We need the upper member of a drone's hub, 200 a year. Six arms leave the hub 60 degrees apart. Each is held by two upright plates, 1.52 mm thick, whose middles lie 14.26 mm either side of the arm's line. A tab 16 mm long on top of each upright, centred at radius 121 mm, must enter your part. At full thrust each arm pushes inward here with 454 N, shared by its two tabs.

Twelve columns with M3 threads stand below, at radius 120 mm along each arm's line and 23 mm to either side. A guard bolts on top with M3 at radius 123 mm, midway between arms. An antenna bracket takes two M3 bolts at x = ±26, y = 119 mm, with x along one arm. An electronics deck reaching 85 mm from the centre must lift out through the middle. The arms drop in from above with their inner ends at radius 138 mm. Outdoors, in chemical mist; keep it light.

Six equal inward pushes balance in a closed ring, so the part is a flat ring, laser-cut from 1.52 mm 6061-T6 and black anodised.

The opening reaches 107 mm at the arms and about 114 mm between them, which lets the deck out. The outer edge stops at 134 mm on each arm's line, 4 mm short of the arm's end.

Each push of 454 N puts 454 / (2 sin 30°) = 454 N of compression round the ring. At a tab slot 10.75 mm of the 27 mm width remains, so the direct stress is 454 / (10.75 × 1.52) = 28 MPa. Bending between the arms adds to this. A tab bears on 1.52 × 1.52 mm, which gives 227 / 2.31 = 98 MPa, well under yield.

The slots are 0.25 mm larger than the tabs each way, so that twelve tabs find their places together. All screw holes are 3.4 mm.

The part in build123d (millimetres):

```python
"""Crown plate. The ring that the cheeks' upper tabs thrust against."""

import math
from build123d import *

PLATE = 1.52
M3_CLEAR = 3.4
ARMS = 6
CLAMP_H = 13.5
CROWN_CORNER = (134, 30)
CROWN_OPENING, CROWN_OPENING_R = (107, 28), 115  # at an arm, and between two; the deck lifts out through it
GUARD_BOLT_R = 123
TAB_L = 16
TAB_PLAY = 0.25
UPPER_TAB = 121
COLUMN_AT = (120, 23)
GPS_BOLTS = (26, 119)
SIDES = (1, -1)


def sin(degrees):
    return math.sin(math.radians(degrees))


def cos(degrees):
    return math.cos(math.radians(degrees))


def polar(radius, degrees):
    return radius * cos(degrees), radius * sin(degrees)


def turned(point, degrees):
    return point[0] * cos(degrees) - point[1] * sin(degrees), point[0] * sin(degrees) + point[1] * cos(degrees)


def rounded_polygon(points, radius):
    with BuildSketch(mode=Mode.PRIVATE) as outline:
        area = sum(a[0] * b[1] - a[1] * b[0] for a, b in zip(points, [*points[1:], points[0]]))
        Polygon(*(points if area > 0 else points[::-1]), align=None)
        if radius:
            fillet(outline.vertices(), radius)
    return outline.sketch


def mirrored_outline(half):
    return [*[(x, -y) for x, y in half], *half[::-1]]


def star(corner):
    """Two corners at the end of each arm."""
    return [turned((corner[0], side * corner[1]), 360 / ARMS * k) for k in range(ARMS) for side in (-1, 1)]


COLUMN_SPOTS = star(COLUMN_AT)
GUARD_SPOTS = [polar(GUARD_BOLT_R, 360 / ARMS * (k + 0.5)) for k in range(ARMS)]
GPS_SPOTS = [(side * GPS_BOLTS[0], GPS_BOLTS[1]) for side in SIDES]

sixth = [*mirrored_outline([CROWN_OPENING]), polar(CROWN_OPENING_R, 180 / ARMS)]
with BuildPart() as plate:
    with BuildSketch():
        add(rounded_polygon(star(CROWN_CORNER), 8))
        add(rounded_polygon([turned(p, 360 / ARMS * k) for k in range(ARMS) for p in sixth], 20), mode=Mode.SUBTRACT)
        with PolarLocations(0, ARMS):
            with Locations(*[(UPPER_TAB, side * (CLAMP_H + PLATE / 2)) for side in SIDES]):
                Rectangle(TAB_L + TAB_PLAY, PLATE + TAB_PLAY, mode=Mode.SUBTRACT)
        with Locations(*COLUMN_SPOTS, *GUARD_SPOTS, *GPS_SPOTS):
            Circle(M3_CLEAR / 2, mode=Mode.SUBTRACT)
    extrude(amount=PLATE)

result = plate.part
```
